- We need 10,000 uprights a year for a table clamp. A loaded arm slides on the upright and grips it by friction.
- Datum: the upright's lower end.
- Foot: round bore 23.5 mm from 0 to 25.5, widening to 27.8 at 34 and ending at 38.5. The end rests on a ledge with a 20 mm hole. A 6 mm pin crosses at 32.5, square to the wide faces.
- Arm: eye 28.4 x 11.4, its narrow ends curved to R14.2, corners R3.2. The eye's top must be able to reach 400 but must never come off the end.
- Load: 5,000 N upwards, 154 mm from the axis and in line with the 28 mm width. The eye presses on both narrow edges with 37 kN, 21 mm apart.
- Length up to 450 mm; about 1 kg at most. Spatter and dust.

The moment is 5,000 x 0.154 = 770 N m along the whole free length, so one constant section suits it. I saw it from drawn C45 profile, 28 x 11 with R3 corners, then harden and temper it. With a section modulus near 1,250 mm³ the stress there is 616 MPa. C45 in its usual temper yields at only 430 to 490 MPa and would bend, so the rail must be quenched in water and tempered to 42 to 46 HRC. It then yields at about 1,150 MPa or more, and the stress is about half of that. Troughs up to 1.2 deep in the wide faces take metal from near the middle, where it carries little bending.

The lower end is turned and ground to 23.53 and 27.83, for a press fit of 0.03. An R20 blend joins them, since a sharp step would raise the local peak there, which I estimate at 1,060 MPa. The pin hole lies on the neutral axis.

The rail is 420 long. Near the top, a punch mark 7 across and 1.7 deep pushes a lug 1.1 out of the rear edge. The eye has 0.4 of total play, so the lug always catches it. That end stays soft for punching.

The model, in build123d:

```python
"""Rail."""

import math
from build123d import *

SPIGOT_L = 28.5
COLLAR_H = 12
FOOT_H = SPIGOT_L + COLLAR_H
EDGE = 0.5  # chamfers
LAND_D = 27.8
TANG_D = 23.5
PIN_D = 6
PIN_Z = SPIGOT_L + COLLAR_H / 2
RAIL_W, RAIL_T, RAIL_L, RAIL_R, RAIL_EDGE = 28, 11, 420, 3, 1
FLUTE, FLUTE_R = [(9, 0), (8.2, 0.6), (6.4, 0.6), (5.6, 1.2)], 0.5  # half the stepped trough: (x, depth)
RAIL_Z = 2  # it stands on the foot's ledge
TANG_FIT, TANG_R, RUN_OUT = 0.03, 20, 5  # interference of tang and land, the blend between them, and the land's ramp
TANG_Z = SPIGOT_L - 1
LAND_Z = TANG_Z + math.sqrt(TANG_R ** 2 - (TANG_R - (LAND_D - TANG_D) / 2) ** 2)
STAKE_X, STAKE_Z, STAKE_D, STAKE_DEPTH = -11, RAIL_L - 11, 7, 1.7
LUG_R, LUG_OUT, LUG_Y = 4.4, 1.1, -0.7  # the metal that the punch pushes aside


def rail_outline(play=0):
    with BuildSketch() as outline:
        Circle(RAIL_W / 2 + play)
        Rectangle(2 * RAIL_W, RAIL_T + 2 * play, mode=Mode.INTERSECT)
        fillet([v for v in outline.vertices() if abs(v.Y) > 1], RAIL_R + play)
    return outline.sketch


def rail_section():
    half = [(x, RAIL_T / 2 - depth) for x, depth in FLUTE]
    with BuildSketch() as section:
        add(rail_outline())
        with PolarLocations(0, 2):
            Polygon(*[(-x, y) for x, y in half], *reversed(half), align=None, mode=Mode.SUBTRACT)
        fillet([v for v in section.vertices() if abs(v.X) < FLUTE[0][0] + 0.1], FLUTE_R)
    return section.sketch


def rail_waste():
    """Half of what is turned and ground off the rail's edges, at the foot's heights."""
    tang, land = (TANG_D + TANG_FIT) / 2, (LAND_D + TANG_FIT) / 2
    with BuildSketch() as waste:
        with BuildLine():
            blend = RadiusArc((tang, TANG_Z), (land, LAND_Z), TANG_R)
            Polyline(blend @ 1, (land, FOOT_H), (land + EDGE, FOOT_H + RUN_OUT), (land + EDGE, RAIL_Z), (tang - EDGE, RAIL_Z), (tang, RAIL_Z + EDGE), blend @ 0)
        make_face()
    return waste.sketch


staked = True

with BuildPart() as rail:
    extrude(rail_section(), RAIL_L)
    revolve(Pos(Z=-RAIL_Z) * (Plane.XZ * rail_waste()), Axis.Z, mode=Mode.SUBTRACT)
    with BuildSketch(Plane.XZ.shift_origin((RAIL_W / 2, 0, RAIL_L))):
        Polygon((-RAIL_EDGE, 0), (RAIL_EDGE, -2 * RAIL_EDGE), (RAIL_EDGE, 0), align=None)
    revolve(axis=Axis.Z, mode=Mode.SUBTRACT)
    with Locations(Plane.XZ.shift_origin((0, 0, PIN_Z - RAIL_Z))):
        Hole(PIN_D / 2)
    if staked:
        with Locations((LUG_R - LUG_OUT - RAIL_W / 2, LUG_Y, STAKE_Z)):
            Sphere(LUG_R)
        with Locations(Plane((STAKE_X, -RAIL_T / 2, STAKE_Z), z_dir=(0, 1, 0))):
            Cone(STAKE_D / 2, EDGE, STAKE_DEPTH, align=(Align.CENTER, Align.CENTER, Align.MIN), mode=Mode.SUBTRACT)

result = rail.part
```
